We need a housing that carries a robot's drive wheel, so that the gearbox shaft only has to turn it. All distances run outward from the gearbox face.

The gearbox has a pilot 50 mm in diameter and 3 mm long, and four M5 threads on a 70 mm circle. A 6 mm steel beam lies against the same face, with a 56.5 mm hole and matching screw holes; it gets clamped between gearbox and housing. Two 6005 bearings (25 × 47 × 12) sit 10 mm apart, with loose spacers between their rings; the first starts at 3.3 mm. The wheel is dished: a 118 mm bore from 28 mm on, and its web at 42.3 mm. Its middle is at 48 mm, where it takes up to 800 N.

Indoor use, splashes from wet floors. Eighty a year.

The bearings have to reach into the wheel, so the housing is a flange with a long barrel. The outer bearing's middle is then only 16.7 mm from the wheel's, and it carries 800 × 38.7 / 22 = 1,410 N.

Pilot seat and bearing seat must be in line. I make the 50 mm pilot seat the mouth of the bore, with the 47 mm bearing seat behind it. Everything enters from one side, and both seats and the outer spigot are turned in one chucking. A lip with a 41 mm bore stops the outer rings at 37.3 mm. The gearbox's pilot closes them in with 0.3 mm of float.

The barrel is 58 mm across, which leaves 5.5 mm of wall and room for the M5 heads beside it. It ends at 40.3 mm, 2 mm short of the web. The 84 mm flange is 7 mm thick, and a 56 mm spigot locates the beam. Aluminium 6061-T6 is light, turns well and resists splashes. A plain 6005 doesn't: it is open, and the 41 mm lip would let water from the wheel's side in among its balls. So both bearings are bought as 6005-2RS, which has the same size and a rubber seal on each side.

The part in CadQuery (millimetres):

```python
"""Bearing housing. H7 seats for two sealed bearings, 6005-2RS, and for the gearbox's pilot."""

import math
import cadquery as cq

BRACKET_T = 6
CLEAR = {3: 3.4, 4: 4.5, 5: 5.5, 6: 6.6, 8: 9}
FLANGE_PCD = 70
PILOT_D = 50
PILOT_L = 3
BEARING_D = 47
BEARING_W = 12
SPACER_L = 10
END_FLOAT = 0.3  # of the outer rings, between the gearbox's pilot and the housing's lip
BEARING_ZS = (PILOT_L + END_FLOAT, PILOT_L + END_FLOAT + BEARING_W + SPACER_L)
BEARING_END = BEARING_ZS[1] + BEARING_W
HOUSING_SPIGOT, HOUSING_FLANGE, HOUSING_BARREL, HOUSING_LIP, HOUSING_FLANGE_T = 56, 84, 58, 41, 7
QUARTERS = (45, 135, 225, 315)


def polar(radius, angle):
    """A point on a circle about the z axis; angle 0 lies toward -y."""
    return radius * math.sin(math.radians(angle)), -radius * math.cos(math.radians(angle))


FLANGE_SPOTS = [polar(FLANGE_PCD / 2, a) for a in QUARTERS]
HOUSING_END, HOUSING_SEAT = BEARING_END + 3, BRACKET_T + HOUSING_FLANGE_T
HOUSING_NECK = [(HOUSING_SPIGOT / 2 - 0.5, 0.5), (HOUSING_SPIGOT / 2, 1), (HOUSING_SPIGOT / 2, BRACKET_T),
                (HOUSING_FLANGE / 2 - 0.5, BRACKET_T), (HOUSING_FLANGE / 2, BRACKET_T + 0.5)]
HOUSING_NOSE = [(HOUSING_BARREL / 2 - 1, HOUSING_END), (HOUSING_BARREL / 2, HOUSING_END - 1), (HOUSING_BARREL / 2, HOUSING_SEAT),
                (HOUSING_FLANGE / 2 - 0.5, HOUSING_SEAT), (HOUSING_FLANGE / 2, HOUSING_SEAT - 0.5)]
HOUSING_BORE = [(PILOT_D / 2 + 0.5, 0.5), (PILOT_D / 2, 1), (PILOT_D / 2, PILOT_L + 0.5), (BEARING_D / 2 + 0.5, PILOT_L + 0.5),
                (BEARING_D / 2, PILOT_L + 1), (BEARING_D / 2, BEARING_END), (HOUSING_LIP / 2, BEARING_END), (HOUSING_LIP / 2, HOUSING_END)]

result = (
    cq.Workplane("XZ")
    .polyline(HOUSING_NECK + HOUSING_NOSE[::-1] + HOUSING_BORE[::-1])
    .close()
    .revolve(360, (0, 0, 0), (0, 1, 0))
    .copyWorkplane(cq.Workplane("XY", origin=(0, 0, HOUSING_SEAT)))
    .pushPoints(FLANGE_SPOTS)
    .hole(CLEAR[5])
)
```
